Your part closes the magnetic circuit round a contactor coil. It joins the fixed core in front to a pole plate at the rear, and carries the flux of a plunger 9.86 mm across.

The datum is the face on which the core's 12 mm shoulder seats; the core has a 6 mm spigot on the axis. The pole plate's near face lies 23.2 mm behind the datum. The plate is 3 mm thick, with two open notches, each 6 mm wide, that start 16.5 mm from the axis, above and below. There is 1 mm free behind it.

The coil's flange is 30 mm long between the notches. The housing leaves 41 mm in that direction and 3.4 mm in front of the datum.

A rubber pad presses on the front with about 40 N, and the magnet pulls at least 15 N at each operation. The joints must stay tight for life. We build 300,000 contactors a year, with one in each.

A U of soft steel strip does the job in one piece. It is 16 mm wide and 3 mm thick, so its two legs offer 2 × 48 = 96 mm² against the plunger's 76 mm². The 3 mm also fits the 3.4 mm in front of the datum.

The legs stand 33 mm apart inside. This clears the 30 mm flange and brings them in line with the notches. Outside, the U measures 39 mm, within the 41 mm allowed.

A progressive die pierces the 6 mm hole for the core's spigot, cuts the legs free and bends them with a 1.5 mm inside radius. Zinc plating protects the steel.

Each leg ends in a tenon that passes through its notch. The leg's shoulders rest on the plate, and the tenon's end is staked to a head 7.2 mm wide and 0.7 mm high. It grips 0.6 mm on each side and stays within the free 1 mm.

CAD program (build123d, mm):

```python
"""Yoke, drawn as staked; staked = False gives it as it leaves the die.

Z runs forward along the core's axis and Y up. The datum, on which the core's shoulder seats, is at Z = YOKE_Z.
"""

from build123d import *

DRAFT = 0.5
IRON, YOKE_W, YOKE_GAP, YOKE_R, TENON_W, TENON_HEAD, TENON_H = 3, 16, 33, 1.5, 6, 7.2, 0.7
PLATE = 25.2
YOKE_Z = 51.4
SPIGOT_D = 6
BOBBIN = PLATE + IRON
MIDDLE = [(0, 0)]
CUT = Mode.SUBTRACT


def pair(x, y):
    return [(x, y), (-x, -y)]


def planes(places, z0, z1):
    return [Plane((x, y, z0), x_dir=(1, 0, 0), z_dir=(0, 0, z1 - z0)) for x, y in places]


def block(places, w, h, z0, z1, mode=Mode.ADD, r=0, draft=DRAFT):
    """A pad or pocket, w x h at z0, that narrows by the draft toward z1."""
    with BuildSketch(*planes(places, z0, z1)) as outline:
        RectangleRounded(w, h, r) if r else Rectangle(w, h)
    extrude(outline.sketch, abs(z1 - z0), taper=draft, mode=mode)


def peg(places, d, z0, z1, mode=Mode.ADD, draft=0):
    """A round boss or hole, d across at z0."""
    with BuildSketch(*planes(places, z0, z1)) as outline:
        Circle(d / 2)
    extrude(outline.sketch, abs(z1 - z0), taper=draft, mode=mode)


def folded(plane, corners, t, radii, width):
    """Strip along a middle line, with an inside radius for each bend."""
    with BuildSketch(plane) as section:
        with BuildLine():
            FilletPolyline(*corners, radius=[r + t / 2 for r in radii])
        trace(line_width=t)
    extrude(section.sketch, width / 2, both=True)


STAKE_PLAY = 0.1  # of the tenons in their notches and the core's spigot in its hole, before they are staked; a mandrel lines the core up with the plunger's guide in the pole plate
TENON_L = (TENON_W * (BOBBIN - PLATE) + TENON_HEAD * TENON_H) / (TENON_W - STAKE_PLAY)
staked = True

leg = (YOKE_GAP + IRON) / 2
with BuildPart() as yoke:
    folded(Plane.YZ, [(-leg, BOBBIN), (-leg, YOKE_Z + IRON / 2), (leg, YOKE_Z + IRON / 2), (leg, BOBBIN)], IRON, [YOKE_R] * 2, YOKE_W)
    if staked:
        block(pair(0, leg), TENON_W, IRON, BOBBIN, PLATE, draft=0)
        block(pair(0, leg), TENON_HEAD, IRON, PLATE, PLATE - TENON_H, draft=0)
    else:
        block(pair(0, leg), TENON_W - STAKE_PLAY, IRON, BOBBIN, BOBBIN - TENON_L, draft=0)
    peg(MIDDLE, SPIGOT_D, YOKE_Z, YOKE_Z + IRON, CUT)

result = yoke.part
```
